A drone's hub has a service opening of 216 × 196 mm, with 30 mm corner radii, in its flat top plate, and this part closes it against rotor wash and spray. From the opening's centre, M3 nuts wait under the plate at (±115, ±70) and (0, ±105) mm; 7 mm hexagonal posts stand at x = ±132 mm, and a deck lies 20 mm above. It carries no structural load, is taken off for every job on the electronics, and is needed 100 times a year.

Nothing loads this cover except air and hands, so mass decides. A flat sheet of 6061 aluminium, 1 mm thick, is enough with six screws round its edge. It is laser-cut and anodised.

At 240 × 220 mm it overlaps the opening by 12 mm on every side. The screws sit near the middle of that overlap, 7 mm outside the opening and 5 mm inside the cover's edge. About 8 mm remains to the posts, so the cover lifts straight out once the deck is off.

The holes are 3.4 mm, which lets all six screws find their nuts. The corners are rounded to 20 mm. There is no gasket, so the cover sheds spray but does not seal the hub.

The part in build123d (millimetres):

```python
"""Hatch."""

from build123d import *

CLEAR = {2: 2.4, 3: 3.4, 4: 4.5, 6: 6.6, 8: 9}  # ISO 273 clearance holes
HATCH_SIZE = (240, 220)
HATCH_T = 1
HATCH_SCREWS = [(x, y) for x in (-115, 115) for y in (-70, 70)] + [(0, -105), (0, 105)]


def pierce(points, d):
    with Locations(*points):
        Circle(d / 2, mode=Mode.SUBTRACT)


with BuildPart() as hatch:
    with BuildSketch():
        RectangleRounded(*HATCH_SIZE, 20)
        pierce(HATCH_SCREWS, CLEAR[3])
    extrude(amount=HATCH_T)

result = hatch.part
```
